Each gear motor of a small four-wheel car is clamped between two identical upright plates, which join it to the car's floor. Design that plate. We need 8,000 a year and have no money for moulds or press tools.

Heights are from the wheel axle:
- The gearbox has two 3 mm through holes, one above the other at +8.75 and -8.75 mm. M3 screws pass through plate, gearbox and plate.
- The floor is a 3 mm sheet with its underside at -14.5 mm. It has a 12.3 x 3.3 mm slot for each inner plate and an equally long notch in its edge for each outer one, centred under the holes. Beside each slot, towards the car's middle, a 14 x 7 mm opening makes room for the lower screw's nut.
- The upper deck's underside is at +14.5 mm.
- Nothing may hang lower than -20.5 mm.

The gearbox is 18.8 mm thick, and its underside is at -11.25 mm. The wheel's middle lies 16.2 mm outside the outer plate's, and its axle 20.5 mm to one side of the holes. The loaded car weighs 10.4 N and may rock onto two wheels. A stalled motor puts 0.08 N m into its pair of plates. The inner plate of each pair goes in from below, the outer one from the floor's open edge. The floor must not hang on the screws' tension.

The floor should rest on the plate itself, so the plate is an upside-down T. Its 12 mm stem comes up through the slot, and its 17 mm head stays below with a 2.5 mm shoulder on each side.

The head is 3.5 mm high and ends at -18 mm, inside the floor limit. On two wheels, each wheel carries 5.2 N. It runs outside both plates and tips the gearbox slightly, until its inner edge rests on the floor. The outer plate then takes about 5.2 x 36.5 / 20.3 = 9.4 N, which its shoulders hardly notice. The stem stops at +13.5 mm, 1 mm under the upper deck.

The holes are 3.4 mm, so both screws pass even if the gearbox's holes are slightly out. If one plate had to take the whole stall and the wheel's lever, that would be 80 + 5.2 x 20.5 = 187 N mm. At a hole, where 8.6 mm of width is left, it gives about 2.7 MPa, far below what acrylic bears.

A 3 mm thickness fits the slot with 0.3 mm of play. Laser-cut acrylic needs no tool, and the plate is the same on both faces, so it can't be fitted the wrong way round. The corners at the stem's top and the head's bottom are rounded to 2 mm; those of the shoulders stay square, so that the floor rests on their full width.

CAD program (FreeCAD, mm):

```python
"""Motor plate. A T that comes up through the lower deck; the car hangs on its head. The origin is at axle height."""

import FreeCAD as App
import Part
from FreeCAD import Vector

SHEET = 3
TYRE_D = 65
AXLE_Z = TYRE_D / 2
LOWER_Z = 18
M3_HOLE = 3.4
BOLT_PITCH = 17.5
STEM_W, STEM_TOP, T_HEAD_W, T_HEAD_H = 12, 13.5, 17, 3.5

shoulder = LOWER_Z - AXLE_Z
stem = Part.makeBox(STEM_W, STEM_TOP - shoulder, SHEET, Vector(-STEM_W / 2, shoulder, 0))
head = Part.makeBox(T_HEAD_W, T_HEAD_H, SHEET, Vector(-T_HEAD_W / 2, shoulder - T_HEAD_H, 0))
plate = stem.fuse(head).removeSplitter()

levels = (shoulder - T_HEAD_H, STEM_TOP)
corners = [
    e for e in plate.Edges
    if abs(e.CenterOfMass.z - SHEET / 2) < 1e-6
    and any(abs(e.CenterOfMass.y - y) < 1e-6 for y in levels)
]
plate = plate.makeFillet(2, corners)

for y in (-BOLT_PITCH / 2, BOLT_PITCH / 2):
    plate = plate.cut(Part.makeCylinder(M3_HOLE / 2, SHEET + 2, Vector(0, y, -1)))

result = plate
Part.show(result)
```
